Customers bring their own radio receiver, so it needs a bay that slides out of a drone's belly by hand, many times over.

x runs aft, y from the centre plane, z up from the ground. The bay enters a soft tunnel from behind: 13.7 mm wide at the top, 13.5 mm at its floor, z = 9.7, with its front end at x = 60.55 and its mouth at x = 72. The ceiling is a plate at z = 15 that ends at x = 71.5; behind it there is room up to z = 19.5. Each flank of the tunnel has a recess out to y = 7.3 at x = 65 to 65.6, from the ceiling down to z = 12.8.

The receiver measures 17.5 x 11 x 3.5 mm and its wires come from above. Its antenna's block, 3.6 x 14 x 4.6 mm, hangs at x = 74.8 with its top at z = 9.7. From it 2 mm rods run out sideways at z = 7.4, swept 5 degrees forward, and may snag on grass. 2,000 a year.

Antenna hooks that flex at every change of receiver call for polypropylene, which bears repeated bending well. The bay is injection moulded with 1 mm walls.

A tongue 13.4 mm wide fills the tunnel with 0.15 mm of play at each side and leaves 11.2 mm at its floor, 11.4 mm at its rim, for the receiver. In height it has 0.15 mm too: the tunnel's floor and the plate are 5.3 mm apart, and a tongue of that full height would drag if it were moulded slightly tall, so it stands 5.15 mm tall. The tops of the tongue and its barbs lie at z = 14.85. Behind the plate the bay widens to 27 mm and rises to z = 17.5, which gives room for the wires and something to grip.

On each flank a barb stands out 0.55 mm. It leads in at 16 degrees and releases at 30 degrees, so the bay goes in easily and comes out with a firmer pull.

Four hooks about 0.9 mm thick hold the antenna's block under the floor. They lean in by 0.15 mm, so they press on it, and barbs catch its lower edge. Openings in the floor above them let the mould's core form those barbs. End walls 0.1 mm from the block stop it sliding when a rod snags, and each is cut away round its rod.

The part in CadQuery (millimetres):

```python
"""Receiver bay."""

import math
import cadquery as cq

BOTTOM_Z = 6.5
PLATE_T = 2.5
ARM_T = 6
ARM_Z = BOTTOM_Z + PLATE_T
DECK_Z = ARM_Z + ARM_T
FLOOR_Z = DECK_Z + PLATE_T
DRAFT, SHUT_OFF = 1, 3  # the lean of a moulded wall, and of the faces on which a mould's halves meet
BAY_X = 60.7
BAY_HALF = 6.7
BAY_Z = 9.7
BAY_TOP = DECK_Z - 0.15  # the tongue's play under the plate
BAY_WALL = 1
BARB_X = 65
BARB = 0.55
BAY_BOX = [(72.1, 13.5, FLOOR_Z), (83.5, 13.5, FLOOR_Z), (81, 13, BAY_Z), (72.25, 13, BAY_Z)]
HOOK_Y, HOOK_W, HOOK_T, HOOK_BARB, HOOK_PRELOAD = 3.75, 3, 0.85, 0.5, 0.15  # hooks press on the block of the receiver antenna
END_WALL, END_WALL_Y, END_WALL_T = [(72.6, BAY_Z), (77.6, BAY_Z), (77.4, 5.2), (75.5, 5.2), (75.3, 8.55), (72.7, 8.55)], 7.1, 1.1  # stops that block at both ends
DIPOLE_AT = (74.8, 0, 7.4)
DIPOLE_BLOCK = (3.6, 14, 4.6)
SLOPE = math.tan(math.radians(DRAFT))


def faceted(points):
    """The symmetric faceted body whose (x, half width, z) corners go round its profile; its flanks fan out from the first."""
    right, left = [[cq.Vector(x, side * y, z) for x, y, z in points] for side in (-1, 1)]
    count = len(points)
    polygons = [[right[k - 1], right[k], left[k], left[k - 1]] for k in range(count)]
    for flank in (right, left):
        polygons += [[flank[0], flank[k], flank[k + 1]] for k in range(1, count - 1)]
    faces = [cq.Face.makeFromWires(cq.Wire.makePolygon(polygon, close=True)) for polygon in polygons]
    return cq.Workplane(obj=cq.Solid.makeSolid(cq.Shell.makeShell(faces)).clean())


def barb(side):
    """The catch on the receiver bay's flank: a lead-in of 16 degrees forward, a ramp of 30 degrees aft."""
    y = BAY_HALF - 0.3
    return (
        cq.Workplane("XY", origin=(0, 0, BAY_TOP))
        .polyline([(BARB_X - 3, side * y), (BARB_X, side * (BAY_HALF + BARB)), (BARB_X + 0.6, side * (BAY_HALF + BARB)), (BARB_X + 2.1, side * y)])
        .close()
        .extrude(-1.85)
    )


BAY_TONGUE = [(BAY_X, BAY_HALF, BAY_TOP), (74, BAY_HALF, BAY_TOP), (74, BAY_HALF - 0.1, BAY_Z), (BAY_X + 0.1, BAY_HALF - 0.1, BAY_Z)]


def bay_room():
    def hollow(points, back):
        return faceted([(x + BAY_WALL * (back if k in (1, 2) else 1), y - BAY_WALL, z + BAY_WALL * (k > 1)) for k, (x, y, z) in enumerate(points)])

    passage = cq.Workplane("XY", origin=(73, 0, BAY_TOP)).box(4, 2 * (BAY_HALF - BAY_WALL), FLOOR_Z - BAY_TOP, centered=(True, True, False))
    return hollow(BAY_TONGUE, 1).union(hollow(BAY_BOX, -1)).union(passage)


def hook_window():
    """The opening over a pair of hooks, through which the mould forms their barbs."""
    half, z = DIPOLE_BLOCK[0] / 2, BAY_Z - DIPOLE_BLOCK[2] - 0.05
    lean = math.tan(math.radians(SHUT_OFF))
    top = BAY_Z + BAY_WALL
    low_x, top_x = half - HOOK_PRELOAD, half + 0.11
    top_y = HOOK_W / 2 + (top - z) * lean
    return faceted([(-low_x, HOOK_W / 2, z), (low_x, HOOK_W / 2, z), (top_x, top_y, top), (-top_x, top_y, top)])


def hook():
    half, z = DIPOLE_BLOCK[0] / 2, BAY_Z - DIPOLE_BLOCK[2] - 0.05
    return faceted([
        (half - HOOK_BARB, HOOK_W / 2, z - 0.3),
        (half + 0.2, HOOK_W / 2 - 0.05, z - 1.2),
        (half + HOOK_T - 0.1, HOOK_W / 2 - 0.05, z - 1.2),
        (half + HOOK_T + 0.1, HOOK_W / 2 + 0.06, BAY_Z),
        (half, HOOK_W / 2 + 0.06, BAY_Z),
        (half - HOOK_BARB, HOOK_W / 2, z),
    ])


def end_wall():
    """An end wall on the centre plane, thinner towards its foot by the draft."""
    drafted = faceted([(x, END_WALL_T / 2 - (BAY_Z - z) * SLOPE, z) for x, z in ((70, BAY_Z), (80, BAY_Z), (80, 5), (70, 5))])
    return cq.Workplane("XZ").polyline(END_WALL).close().extrude(END_WALL_T, both=True).intersect(drafted)


HOOKS = [(DIPOLE_AT[0], side * HOOK_Y, 0) for side in (-1, 1)]

part = faceted(BAY_TONGUE).union(faceted(BAY_BOX))
for side in (-1, 1):
    part = part.union(barb(side))
    part = part.union(end_wall().translate((0, side * (END_WALL_Y + END_WALL_T / 2), 0)))
for place in HOOKS:
    for angle in (0, 180):
        part = part.union(hook().rotate((0, 0, 0), (0, 0, 1), angle).translate(place))
for place in HOOKS:
    part = part.cut(hook_window().translate(place))

result = part.cut(bay_room())
```
